Design the plate on which a robot's welded pedestal stands, 300 a year. From its centre, it carries a 250 mm square column with 8 mm walls and 16 mm corner radii, and a 10 mm thick gusset at the middle of each side that reaches out to 210 mm; below, it must fit four M20 floor anchors on a 380 mm square, within a floor space of 500 × 500 mm. When the robot overruns into its shoulder stop, the foot is tipped with 7.4 kN·m, and oil that drips down inside the column has to get out.

The anchors set the outline: 450 mm square leaves 35 mm from hole centre to edge, and 15 mm beyond each gusset for its weld. Corners are rounded to 30 mm.

Tipping is worst along a diagonal, where one anchor pulls with 7.4 / 0.537 = 13.8 kN. It lies about 98 mm outside the column's corner, and the plate is about 296 mm wide across that line. At 20 mm thick this gives 13,800 × 98 / (296 × 20² / 6) ≈ 69 MPa, low for S235.

But for a groove underneath, the shape is flat with round holes, so it is laser cut from mild steel, which also welds readily. The anchor holes are 22 mm, for 2 mm of play on the M20. A 60 mm hole in the middle lets the oil through the plate, but the floor closes it from below, so the hole alone would leave the oil standing in the column. A groove 10 mm wide and 5 mm deep, milled in the underside, leads it from this hole out at the middle of one side. There it runs under a gusset, clear of the section worked out above.

CAD program (CadQuery, mm):

```python
"""Floor plate."""

import cadquery as cq

VENT_D = 60
GROOVE_W, GROOVE_DEPTH = 10, 5
FLOOR_PLATE, FLOOR_T, PLATE_R, ANCHOR_SQUARE, ANCHOR_D = 450, 20, 30, 380, 22

plate = (
    cq.Workplane("XY")
    .box(FLOOR_PLATE, FLOOR_PLATE, FLOOR_T, centered=(True, True, False))
    .edges("|Z")
    .fillet(PLATE_R)
    .faces(">Z")
    .workplane()
    .rect(ANCHOR_SQUARE, ANCHOR_SQUARE, forConstruction=True)
    .vertices()
    .hole(ANCHOR_D)
    .faces(">Z")
    .workplane()
    .hole(VENT_D)
)

# The floor closes the hole, so oil leaves by a groove in the underside, which runs out past the edge
groove = (
    cq.Workplane("XY")
    .center(FLOOR_PLATE / 2, 0)
    .rect(FLOOR_PLATE, GROOVE_W)
    .extrude(GROOVE_DEPTH)
)

result = plate.cut(groove)
```
